Soft food bags, 280 × 240 × 34 mm and up to 3 kg, slide off a belt at 1 m/s and must come to rest squared in a corner, where a robot picks them. Take that corner, at floor level, as the datum, with x back toward the belt and y across, to the left as a bag travels. The belt ends at x 323 mm, 57 mm above the floor. A jaw with its face between y 338 and 238 mm pushes the bag home with 60 N; it is driven from below by two upright blades, 2 mm thick, at x 140 and 226 mm, which sweep from y 365 to 241 mm. Two 20 mm square bars support the floor at x 73 and 268 mm. It bears 150 N, is wiped damp, and 60 are made a year.

One sheet of 304, 3 mm thick, makes the floor and the two fixed walls. It is laser-cut, bent and brushed, since hands meet its edges.

The end wall stops the bag and the side wall takes the jaw's push. Both rise 70 mm, twice the bag's thickness. The side wall leans over its lowest 26 mm, by 15 mm, and then stands upright.

The third side stays open for the jaw, and the fourth for the bag. There the floor begins 37 mm from the belt's end.

Two slots let the blades through. They are 4 mm wide, which gives 1 mm on each side of a blade and admits no fingertip. They start at y 238 mm, 3 mm beyond the blades' travel, and run out through the floor's edge, so the jaw can be slid in.

Between them the slots leave a tongue 82 mm wide and 114 mm long, held only at its root. If a hand leans on its free edge with the full 150 N, the root of a 2 mm sheet would see 150 × 114 / (82 × 2² / 6) = 313 MPa; 304 yields at 210 MPa, so the tongue would stay bent. At 3 mm the root sees 150 × 114 / (82 × 3² / 6) = 139 MPa. The third millimetre lies beneath and outside, so the bag's corner stays in its place. The bars' designer is asked to set them 1 mm lower, and the designer of the lug that is welded under the floor and carries the jaw's drive to take 1 mm off its top.

The walls' four upper corners have an 8 mm radius, since a wiping hand can catch on a square one.

CAD program (FreeCAD, mm):

```python
"""Tray. Floor, kinked side wall and end wall; z = 0 is the floor's top.

The brief's datum, where the walls' upright faces would meet, lies at x = 458, y = -480. Here x runs away from the belt, against the brief's x; y runs the same way as the brief's.
"""

import FreeCAD as App
import Part
from FreeCAD import Vector

TRAY_X, TRAY_Y, TRAY_Z, TRAY_T, TRAY_KINK, TRAY_LEAN = (172, 461), (-483, -128), (800, 873), 3, 829, 15  # so thick that the tongue between the slots bears a leaning hand
JAW_Y = -142
JAW_STROKE = 100
FINGER_SPAN = 84
FINGER_T = 2
FINGER_SLOT = 4
CYLINDER_X = 275


def about(width, middle=0):
    return middle - width / 2, middle + width / 2


def bent(along, t, *points):
    """The sheet t thick that lies to the left of these points, seen against along, and is extruded by along; it bends to the right, with the inside radius t."""
    points = [Vector(*p) for p in points]
    normal = Vector(along).normalize()
    lefts = [normal.cross((b - a).normalize()) for a, b in zip(points, points[1:])]
    near, far = [], []
    for side, offset in ((near, 0), (far, t)):
        radius = t + offset
        start = points[0] + lefts[0] * offset
        for p, a, b in zip(points[1:-1], lefts, lefts[1:]):
            centre = p - (a + b) * (t / (1 + a.dot(b)))
            middle = centre + (a + b).normalize() * radius
            side.append(Part.LineSegment(start, centre + a * radius))
            side.append(Part.Arc(centre + a * radius, middle, centre + b * radius))
            start = centre + b * radius
        side.append(Part.LineSegment(start, points[-1] + lefts[-1] * offset))
    first = Part.LineSegment(points[0] + lefts[0] * t, points[0])
    last = Part.LineSegment(points[-1], points[-1] + lefts[-1] * t)
    section = Part.Wire([curve.toShape() for curve in [*near, last, *far[::-1], first]])
    return Part.Face(section).extrude(along)


FLOOR_Z = TRAY_Z[0] + TRAY_T
TRAY_FOLDED = TRAY_X[1] - 4 * TRAY_T

wall, end, height = TRAY_Y[0] + TRAY_T, TRAY_X[1] - TRAY_T, TRAY_Z[1] - FLOOR_Z
x, y = TRAY_X[0], TRAY_Y[1]
side_sheet = bent(Vector(TRAY_FOLDED - x, 0, 0), TRAY_T, (x, y, 0), (x, wall + TRAY_LEAN, 0), (x, wall, TRAY_KINK - FLOOR_Z), (x, wall, height))
end_sheet = bent(Vector(0, wall + TRAY_LEAN + 4 - y, 0), TRAY_T, (end, y, height), (end, y, 0), (TRAY_FOLDED - 10, y, 0))
tray = side_sheet.fuse(end_sheet).removeSplitter()

corners = [e for e in tray.Edges if abs(e.CenterOfMass.z - height) < 0.01 and e.Length < 2 * TRAY_T]
tray = tray.makeFillet(8, corners)  # the walls' four upper corners

for x in about(FINGER_SPAN + FINGER_T, CYLINDER_X):  # for the jaw's blades, which pass without touching
    slot_y = JAW_Y - JAW_STROKE
    tray = tray.cut(Part.makeBox(FINGER_SLOT, TRAY_Y[1] - slot_y, TRAY_T, Vector(x - FINGER_SLOT / 2, slot_y, -TRAY_T)))

result = tray
Part.show(result)
```
